Each side of our pool cleaner needs a plate that carries the ends of both brush rollers and the belt gear. One design should serve left and right; 20,000 a year, running in pool water.

Measure x outward from the machine's middle, y along its travel, z from the floor.
- Roller bearings: 22 mm outside, 7 wide, outer faces at x 179, y ±157, z 50. Belt pull on each: about 210 N inward.
- Drive nose, one side only: 32 mm across, y 0, z 75, ending at x 180.5.
- Belt guides: eccentric journals on 4.2 mm screws at y ±66, z 91, seated at x 182, adjustable in 15° steps. Load: 230 N, mostly upward.
- Chassis bosses: 9 mm across, ending at x 179, at y ±72, z 42 and y ±104, z 97. The wall they stand on reaches x 167.
- Track cover and shell tab: screws at y ±97, z 54, seat at x 202.2.

Roller caps end at x 161 and pulleys begin at x 183, apart from 12.4 mm necks that reach the bearings. The belt loops round the cover's screws.

The belt pulls the two rollers toward each other, so the plate works as a strut between their bearings. I mould it in ABS as a 3 mm web with a rim about 14 mm deep and 2 mm ribs behind it. Solid plastic of that depth would sink and warp.

Moulding alone would not hold the bearing seats to size and in line over 314 mm. They are moulded undersize, then bored together with the nose's seat in one clamping. The bearings press in by 0.07 mm; the nose has 0.14 mm of play.

The part is the same turned half round, so it fits both sides, and the left one simply leaves its nose seat empty. Shallow sockets take the chassis bosses, which carry the sideways load and spare the screws. Rings of 24 ridges lock the eccentrics every 15°. Wings up to z 131 screen the belt from the brushes.

The part in build123d (millimetres):

```python
"""Side support. The seats of the bearings and of the drive nose are moulded smaller by stock, and then bored."""

import math
from build123d import *

BOTH = (1, -1)
WALL, THIN, DRAFT, FINE_DRAFT = 3, 2.5, 1, 0.65
WALL_R, RIB_R = 1.5, 0.9  # inside corners of the mouldings: between walls, and at the roots of ribs and bosses
BEARING_PRESS = 0.07
PILOT = {3.5: 2.7, 4.2: 3.3, 2.9: 2.3}  # cored holes for thread-forming screws
CLEAR = {3.5: 3.9, 4.2: 4.6, 4: 4.5, 6: 6.4}
TAB_X = (202.2, 204.7)
ROLLER_Y, ROLLER_Z = 157, 50
BEARING_608 = (8, 22, 7)
WEB_X, SUPPORT_X, BLOCK_X, BLOCK_D = (179, 182), 168, 163.5, 59
HUMP = (232, 109, 12)  # length, top and corner radius of the side support's middle
WING_Y, WING_TOP = (80, 158), 131
SUPPORT_SCREWS = [(s * y, z) for s in BOTH for y, z in ((72, 42), (104, 97))]
COVER_SCREWS = [(s * 97, 54) for s in BOTH]
DRIVE_Z = 75
GUIDE_Y = 63.5
GUIDE_Z = 91
THROW = 2.5
SERRATIONS = 24
SERRATION_R = 8.7
PILOT_D = 32
PILOT_PLAY = 0.14
ALONG_X = Plane.YZ  # sketches in (y, z)


def tan(degrees):
    return math.tan(math.radians(degrees))


def boss(d, start, end, spots=((0, 0),), draft=DRAFT, plane=Plane.XY):
    """Round posts along the plane's normal, d across at start and drawing in toward end."""
    h, tip = abs(end - start), d / 2 - abs(end - start) * tan(draft)
    seats = [Plane(plane.from_local_coords((u, v, start)), x_dir=plane.x_dir, z_dir=plane.z_dir * (end - start)) for u, v in spots]
    return [Solid.make_cone(d / 2, tip, h, seat) if draft else Solid.make_cylinder(d / 2, h, seat) for seat in seats]


def pilot(screw, mouth, floor, spots=((0, 0),), plane=Plane.XY):
    """Cored holes for a thread-forming screw."""
    return boss(PILOT[screw] + 0.1, mouth, floor, spots, FINE_DRAFT, plane)


def rounded(w, h, r):
    """A rectangle with round corners, or a slot where they meet."""
    with BuildSketch() as outline:
        if not r:
            Rectangle(w, h)
        elif 2 * r < min(w, h) - 0.01:
            RectangleRounded(w, h, r)
        else:
            SlotOverall(max(w, h), min(w, h), rotation=90 * (h > w))
    return outline.face()


def drawn(face, start, end, draft):
    """A face on z = 0 drawn from start to end, narrowing by the draft."""
    way = Vector(0, 0, end - start)
    face = Pos(0, 0, start) * (face if face.normal_at().dot(way) > 0 else -face)
    return Solid.extrude_taper(face, way, draft) if draft else Solid.extrude(face, way)


def pad(w, h, start, end, spots=((0, 0),), r=0, draft=DRAFT, plane=Plane.XY):
    """Ribs, lugs and pockets along the plane's normal, w x h at start and drawing in toward end."""
    d = abs(end - start) * tan(draft)
    if draft < 0:
        return pad(w - 2 * d, h - 2 * d, end, start, spots, r and r - d, -draft, plane)
    if r or not draft:
        solid = drawn(rounded(w, h, r), start, end, draft)
    else:
        way = math.copysign(1, end - start)
        solid = Solid.make_wedge(w, abs(end - start), h, d, d, w - d, h - d, Plane((-w / 2, way * h / 2, start), x_dir=(1, 0, 0), z_dir=(0, -way, 0)))
    return [plane.location * Pos(u, v) * solid for u, v in spots]


def inside_corners(part, least=30):
    """The edges along which two faces of the part meet in a hollow corner, turning by more than the least angle."""
    sides, corners = {}, []
    for face in part.faces():
        for edge in face.edges():
            sides.setdefault(edge, []).append((face.normal_at(edge @ 0.5), edge % 0.5))
    for edge, ((normal, way), *others) in sides.items():
        if any(normal.cross(other).dot(way) < 0 and normal.get_angle(other) > least for other, _ in others):
            corners.append(edge)
    return ShapeList(corners)


ROLLERS = [(s * ROLLER_Y, ROLLER_Z) for s in BOTH]
GUIDE_SCREWS = [(s * (GUIDE_Y + THROW), GUIDE_Z) for s in BOTH]


def support_outline(inset):
    length, top, r = HUMP
    with BuildSketch() as outline:
        with Locations((0, ROLLER_Z)):
            SlotCenterToCenter(2 * ROLLER_Y, BLOCK_D - 6 - 2 * inset)
        with Locations((0, (top + ROLLER_Z - 10) / 2)):
            RectangleRounded(length - 2 * inset, top - ROLLER_Z + 10 - 2 * inset, r - inset)
        fillet([v for v in outline.vertices() if abs(abs(v.X) + inset - length / 2) < 0.1 and v.Y < top - r - 1], WALL_R + inset)
    return outline.face()


def support_body(inset, start, end, draft):
    if draft < 0:
        return support_body(inset + abs(end - start) * tan(draft), end, start, -draft)
    return ALONG_X.location * drawn(support_outline(inset), start, end, draft)


def serrations(width):
    """A ring of ridges about z on the side support's outer face; the eccentric's foot has their grooves."""
    ridge = pad(width + 1.3, width, WEB_X[1], WEB_X[1] + width / 2, [(SERRATION_R, 0)], draft=28)[0]
    return [Rot(0, 0, 360 * k / SERRATIONS) * ridge for k in range(SERRATIONS)]


stock = 0

inner, outer = WEB_X
along_x = dict(plane=ALONG_X)
(_, d, width), nose, seat = BEARING_608, [(0, DRIVE_Z)], PILOT_D + PILOT_PLAY
wings = [(s * sum(WING_Y) / 2, (WING_TOP + ROLLER_Z) / 2) for s in BOTH]
with BuildPart() as support:
    add(support_body(0, outer, SUPPORT_X, DRAFT))
    add(support_body(THIN, inner, SUPPORT_X - 1, -DRAFT), mode=Mode.SUBTRACT)
    add(pad(2, BLOCK_D - 9, inner, SUPPORT_X + 1, [(s * 108, ROLLER_Z) for s in BOTH], **along_x))  # ribs
    add(pad(2, HUMP[1] - ROLLER_Z - 8, inner, SUPPORT_X + 1, [(y + k * 11, (HUMP[1] + ROLLER_Z) / 2 + 3) for y, _ in GUIDE_SCREWS for k in (-1, 0, 1)], **along_x))
    add(pad(HUMP[0] - 3, 2, inner, SUPPORT_X + 1, [(0, GUIDE_Z - 0.5)], **along_x))
    add(pad(2 * ROLLER_Y - BLOCK_D + 4, 2, inner, SUPPORT_X + 1, [(0, ROLLER_Z + 7)], **along_x))
    add(pad(WING_Y[1] - WING_Y[0], WING_TOP - ROLLER_Z, outer, inner, wings, 12, **along_x))  # wings that screen the belt from the brushes
    add(boss(BLOCK_D, outer, BLOCK_X, ROLLERS, **along_x))  # roller blocks
    add(boss(BLOCK_D - 2 * WALL, inner, BLOCK_X, ROLLERS, -DRAFT, ALONG_X), mode=Mode.SUBTRACT)
    add(pad(BLOCK_D - 3, 2, inner, SUPPORT_X + 3, ROLLERS, **along_x) + pad(2, BLOCK_D - 3, inner, SUPPORT_X + 3, ROLLERS, **along_x))
    add(boss(d + 6, inner, inner - width - 1, ROLLERS, **along_x) + boss(PILOT_D + 7, inner, inner - width - 1, nose, **along_x))  # seats
    add(boss(10, outer, TAB_X[0] + 0.05, COVER_SCREWS, **along_x) + boss(9.4, inner, SUPPORT_X, GUIDE_SCREWS, **along_x))
    fillet([edge for edge in inside_corners(support.part, 20) if edge.center().X > SUPPORT_X + 3.5], RIB_R)
    add(boss(d - BEARING_PRESS - stock, inner, inner - width, ROLLERS, -DRAFT * bool(stock), ALONG_X), mode=Mode.SUBTRACT)
    add(boss(d - BEARING_PRESS, inner - width, SUPPORT_X, ROLLERS, -20, ALONG_X) + boss(d - 4, inner, outer, ROLLERS, -2, ALONG_X), mode=Mode.SUBTRACT)
    add(boss(seat - stock, outer, inner - width, nose, -DRAFT * bool(stock), ALONG_X), mode=Mode.SUBTRACT)
    add(boss(seat, inner - width, SUPPORT_X, nose, -20, ALONG_X), mode=Mode.SUBTRACT)
    add(boss(13.4, inner, inner - 3, SUPPORT_SCREWS, **along_x))  # sockets for the chassis bosses
    add(boss(9.2, inner, inner - 3, SUPPORT_SCREWS, -3, ALONG_X) + boss(CLEAR[4.2], inner, outer, SUPPORT_SCREWS, 0, ALONG_X), mode=Mode.SUBTRACT)
    add([ALONG_X.location * Pos(*spot) * ridge for spot in GUIDE_SCREWS for ridge in serrations(1.2)])  # they lock the eccentrics
    add(pilot(4.2, TAB_X[0] + 0.05, outer, COVER_SCREWS, ALONG_X) + pilot(4.2, outer, SUPPORT_X + 1.5, GUIDE_SCREWS, ALONG_X), mode=Mode.SUBTRACT)

result = support.part
```
